Base of a toy robot's drive, built up by hand from both sides; 200,000 a year. Places are (x from the middle, height z) in mm; y runs backward.

- Front cover: seam at y −6.6; screws at (±19, 68.7), (−8.6, 91.2).
- Motor: (0, 103), 20 × 15 × 25 long, front at y −15; tail boss 10 across; wires and a plug leave behind.
- Fixed 2 mm gear shafts, rear ends: (12.2, 87.2) y −8.9; (9.7, 77.6) y −6.6; (0, 75) y −4.2.
- Crank hub, turning: (0, 85), 5 mm.
- Slider, y −2.4 to −0.2, moves 4 to each side; 4.5 mm slots at (±20.5, 78).
- Two rods, 7.2 wide, y −4.9 to −2.7, move 3.4 up and down; 4.5 mm slots at (±16.5, 100.2).
- Hip pins, 3 mm: (±11, 60), front ends y −12, rear ends held in bosses of the torso back; up to 55 N each.
- Torso front: bosses at (±26.6, 90), y −6.6; sockets for 2.5 mm dowels at (±22, 54.9), y −12.
- Pressed-in nut's boss in the torso back: (0, 56.6), ends at y 16; back it up.

Everything in the drive refers to this piece. One moulding places the motor, the gears' rear bearings, the slider's guides and the hip pins, so one tool sets their spacing. It is ABS, injection moulded, with a 1.5 mm plate from y −6.6 to −5.1. Every boss and pocket runs along y, so the tool opens straight.

The motor drops from the front into a pocket with walls of about 1.6 mm. One opening in the pocket's tail passes boss, terminals and plug. The fixed shafts stand in blind bores, and the crank's hub runs in a 5.12 mm hole.

Slider and rods run on 4.4 mm posts that are stepped to their layers. A washer-head screw in each post keeps them on. Ribs beside the rods guide their edges.

The hip pins carry the toy's weight, so they sit 6.9 mm deep in bosses. These stand in a ribbed tray 47.8 mm wide and 5.4 mm deep, since the bare plate would flex. Two dowels on the tray and two screwed ears fix it in the torso. A hollow strut ends 0.2 mm before the nut's boss, so the nut can't be pushed out.

The model, in build123d:

```python
"""Gearbox back. The plate on which the drive is built up: the motor's pocket, the guides of slider and rods, a ribbed tray with the hip pins' seats, and a strut that backs up the nut in the torso back."""

import math
from build123d import *

THIN = 1.5
DRAFT = 1.0
PLAY, FINE = 0.2, 0.12  # running fits between mouldings, and on the small pins of the drive
PILOT = 1.8
CLEAR = 2.4
SIDES = (1, -1)
TAIL_SEAT_Y, TAIL_SCREW_Z = 20, 56.6
NUT_BOSS_Y = TAIL_SEAT_Y - 4
HIP_X = 11
HIP_Z = 60
HIP_PIN = 3
HIP_PIN_Y = -12
HIP_BOSS = 7
MODULE = 0.5
PINION = 10
WHEEL = 30
CENTRES = MODULE * (PINION + WHEEL) / 2
GEAR_STEP = 3
SHAFT_D = 2
MOTOR_AT = (0, 103)
MOTOR_Y = -15
MOTOR_W = 20
MOTOR_H = 15
MOTOR_L = 25
CRANK_AT = (0, 85)
BOX_SPLIT_Y = -6.6
BOX_BACK_Y = -5.1
BOX_OUTLINE = [(22.3, 65.4), (22.3, 92), (12, 101), (12, 112.4)]  # the front cover's outline, its half at +x
BOX_SCREWS, BOX_EARS = [(19, 68.7), (-19, 68.7), (-8.6, 91.2)], [(s * 26.6, 90) for s in SIDES]
TRAY_X, TRAY_Z, TRAY_Y, DOWEL_D = 23.9, 53, -12, 2.5
BOX_DOWELS = [(s * (TRAY_X - 1.9), TRAY_Z + 1.9) for s in SIDES]
PLATE_T, ROD_Y, SLIDER_Y = 2.2, -4.9, -2.4
GUIDE_X = 20.5
GUIDE_Z = 78
GUIDE_D = 4.4
ROD_X = 16.5
ROD_W = 7.2
ROD_GUIDE_Z = 100.2
CAM_Z = 88


def toward(at, angle, length):
    return at[0] + length * math.cos(math.radians(angle)), at[1] + length * math.sin(math.radians(angle))


MESH_ANGLES = (-90, 15, 75)  # from the crank to the third, second and first shaft
THIRD_AT = toward(CRANK_AT, MESH_ANGLES[0], CENTRES)
SECOND_AT = toward(THIRD_AT, MESH_ANGLES[1], CENTRES)
FIRST_AT = toward(SECOND_AT, MESH_ANGLES[2], CENTRES)
GEAR_Y = BOX_SPLIT_Y - PLAY  # the back of the rearmost gears
HIPS = [(s * HIP_X, HIP_Z) for s in SIDES]


def tan(degrees):
    return math.tan(math.radians(degrees))


def mirrored(points):
    """A half outline, followed by its mirror image."""
    return [*points, *[(-x, z) for x, z in reversed(points) if x]]


def figure(points, r=0.0):
    """A polygon with round corners."""
    with BuildSketch() as s:
        turn = sum(a[0] * b[1] - a[1] * b[0] for a, b in zip(points, [*points[1:], points[0]]))
        Polygon(*(points if turn > 0 else points[::-1]), align=None)
        if r:
            fillet(s.vertices(), r)
    return s.face()


def oblong(x0, x1, z0, z1, r=0.0):
    return figure([(x0, z0), (x1, z0), (x1, z1), (x0, z1)], r)


def upright(face, z0, z1, draft=0.0):
    """An outline in (x, y), drawn from z0 to z1; with draft it narrows on the way."""
    with BuildPart() as p:
        extrude(face if face.normal_at().Z > 0 else -face, abs(z1 - z0), taper=draft)
    return Pos(0, 0, z0) * (p.solid() if z1 > z0 else p.solid().mirror(Plane.XY))


def prism(face, y0, y1, draft=0.0):
    """The same for an outline in (x, z), drawn from y0 to y1."""
    return Plane.XZ * upright(face, -y0, -y1, draft)


def turned(at, *profile):
    """A round feature about the line along y through at = (x, z), from its (diameter, y) corners."""
    corners = [(0, profile[0][1]), *[(d / 2, y) for d, y in profile], (0, profile[-1][1])]
    return Pos(at[0], 0, at[1]) * Solid.revolve(figure(corners), 360, Axis.Y)


def post(at, y0, y1, d, draft=0.55):
    """A boss, pin or hole, d across at y0; it grows toward y1, or shrinks if the draft is negative."""
    return turned(at, (d, y0), (d + 2 * abs(y1 - y0) * tan(draft), y1))


def pilot(at, y0, y1, d=PILOT):
    """A cored hole with a lead-in at y0."""
    way = math.copysign(1, y1 - y0)
    return turned(at, (d + 0.8, y0 - 0.1 * way), (d + 0.05, y0 + 0.3 * way), (d + 0.05 - 2 * tan(0.6) * abs(y1 - y0), y1))


def seat_for(at, y0, y1, d, lead=0.5):
    """A blind bore for a pin of diameter d, with its lead-in at y0."""
    way, mouth = math.copysign(1, y1 - y0), d + 0.02 + 2 * tan(0.6) * (abs(y1 - y0) - lead)
    return turned(at, (mouth + 2 * lead, y0), (mouth, y0 + lead * way), (d + 0.02, y1))


def motor_section(grow=0.0):
    with BuildSketch() as s:
        Circle(MOTOR_W / 2 + grow)
        Rectangle(MOTOR_W + 10, MOTOR_H + 2 * grow, mode=Mode.INTERSECT)
    return s.face()


def box_outline(wall=0.0):
    with BuildSketch() as s:
        add(figure(mirrored(BOX_OUTLINE), 3))
        if wall:
            offset(amount=-wall)
    return s.face()


def bearing(at, y0, y1):
    """A blind bore for a gear shaft, with its lead-in at y0."""
    floor = SHAFT_D + (0.14 if at == CRANK_AT else 0.02)  # only the crank's shaft turns
    mouth = floor + max(0.06, 2 * tan(0.55) * abs(y1 - y0))
    return turned(at, (mouth + 0.7, y0), (mouth, y0 + math.copysign(0.35, y1 - y0)), (floor, y1))


SHAFT_Y = {FIRST_AT: -8.9, SECOND_AT: -6.6, THIRD_AT: -4.2}  # the back end of each idle shaft
GUIDES = [(s * GUIDE_X, GUIDE_Z) for s in SIDES]
ROD_GUIDES = [(s * ROD_X, ROD_GUIDE_Z) for s in SIDES]
STRUT_AT = (0, TAIL_SCREW_Z)
SLIDER_SCREW_Y, ROD_SCREW_Y = SLIDER_Y + PLATE_T + PLAY, ROD_Y + PLATE_T + PLAY

motor, tail_y, box_z, slide_y = Pos(*MOTOR_AT), MOTOR_Y + MOTOR_L + 0.1, BOX_OUTLINE[0][1] - 0.15, SLIDER_Y - PLAY
plate = figure(mirrored([(TRAY_X, TRAY_Z), (TRAY_X, 83), (29.4, 85.4), (29.4, 94.6), (22.3, 97), (22.3, 103), (12, 103), (12, 112.4)]), 1.6)
with BuildPart() as p:
    add(prism(plate, BOX_SPLIT_Y, BOX_BACK_Y))
    rim = prism(plate, BOX_SPLIT_Y, BOX_SPLIT_Y - 2) - prism(box_outline(-0.15), BOX_SPLIT_Y, BOX_SPLIT_Y - 2)
    add(rim & prism(oblong(-30, 30, box_z - 1, 84), 0, -10))
    add(prism(oblong(-TRAY_X, TRAY_X, TRAY_Z, box_z, 1.6), BOX_SPLIT_Y, TRAY_Y, DRAFT))
    bays = [(0.7 - HIP_X, HIP_X - 0.7), *[(s * (HIP_X + 0.7), s * (TRAY_X - THIN)) for s in SIDES]]
    add([prism(oblong(x0, x1, TRAY_Z + THIN, box_z - THIN - 0.7, 0.6), TRAY_Y, BOX_SPLIT_Y, DRAFT) for x0, x1 in bays], mode=Mode.SUBTRACT)
    add([post(at, HIP_PIN_Y - THIN, BOX_SPLIT_Y, HIP_BOSS) for at in HIPS])
    add([turned(at, (3.6, BOX_SPLIT_Y), (3.5, TRAY_Y), (DOWEL_D, TRAY_Y), (DOWEL_D, TRAY_Y - 2.5), (DOWEL_D - 1, TRAY_Y - 3)) for at in BOX_DOWELS])
    add(prism(motor * motor_section(1.8), BOX_BACK_Y, tail_y + THIN, 0.6))
    add([post(at, y, BOX_SPLIT_Y, 4.4) for at, y in ((FIRST_AT, GEAR_Y - 2 * GEAR_STEP + PLAY), (SECOND_AT, GEAR_Y - GEAR_STEP + PLAY))])
    add(post(THIRD_AT, SHAFT_Y[THIRD_AT] + 1.2, BOX_BACK_Y, 4))
    add([turned(at, (6, BOX_BACK_Y), (5.9, slide_y), (GUIDE_D, slide_y), (GUIDE_D, SLIDER_SCREW_Y - 0.3), (GUIDE_D - 0.6, SLIDER_SCREW_Y)) for at in GUIDES])
    add([turned(at, (4.1, BOX_SPLIT_Y - 0.8), (4.1, BOX_BACK_Y - 0.5), (GUIDE_D, BOX_BACK_Y), (GUIDE_D, ROD_SCREW_Y - 0.3), (GUIDE_D - 0.6, ROD_SCREW_Y)) for at in ROD_GUIDES])
    add([prism(oblong(x, x + s * 1.2, CAM_Z - 5, CAM_Z + 6), BOX_BACK_Y, slide_y) for at in ROD_GUIDES for s in SIDES for x in [at[0] + s * (ROD_W / 2 + 0.08)]])
    for s, (x, z) in zip(SIDES, BOX_EARS):  # ribs run up the edges, under the slider, and round the ears
        lands = [(21.9, TRAY_Z + 1.5), (23.7, TRAY_Z + 1.5), (23.7, z - 4.2), (28.6, z - 4.2), (28.6, z - 2.6), (23.7, z - 2.6), (23.7, z + 2.6), (28.6, z + 2.6), (28.6, z + 4.2),
                 (21, z + 4.2), (21, GUIDE_Z), (21.9, GUIDE_Z - 4)]
        add(prism(figure([(s * u, v) for u, v in lands]), BOX_BACK_Y, slide_y, DRAFT))
    add(post(STRUT_AT, BOX_SPLIT_Y, NUT_BOSS_Y - PLAY, 6.2, -0.55))
    add(post(STRUT_AT, NUT_BOSS_Y, BOX_SPLIT_Y, 3, 0.55), mode=Mode.SUBTRACT)
    add([seat_for(at, BOX_BACK_Y, HIP_PIN_Y, HIP_PIN) for at in HIPS], mode=Mode.SUBTRACT)
    add([prism(motor * motor_section(0.24), BOX_SPLIT_Y, tail_y, 0.55), prism(motor * motor_section(0.8), BOX_SPLIT_Y, BOX_SPLIT_Y + 0.7, 45)], mode=Mode.SUBTRACT)
    add([post(MOTOR_AT, tail_y - 0.1, 14, 10.2, 0), prism(oblong(-6, 6, MOTOR_AT[1], 114), 14, tail_y - 1, DRAFT)], mode=Mode.SUBTRACT)  # one opening for its tail, terminals and plug
    add([post(CRANK_AT, -8, -4, 5 + FINE, 0), *[post(at, -8, -4, CLEAR, 0) for at in BOX_SCREWS + BOX_EARS]], mode=Mode.SUBTRACT)
    add([bearing(at, y, SHAFT_Y[at] + 0.1) for at, y in ((FIRST_AT, GEAR_Y - 2 * GEAR_STEP + PLAY), (SECOND_AT, GEAR_Y - GEAR_STEP + PLAY), (THIRD_AT, BOX_SPLIT_Y))], mode=Mode.SUBTRACT)
    add([pilot(at, y, depth) for places, y, depth in ((GUIDES, SLIDER_SCREW_Y, -5.1), (ROD_GUIDES, ROD_SCREW_Y, -8)) for at in places], mode=Mode.SUBTRACT)

result = p.part
```
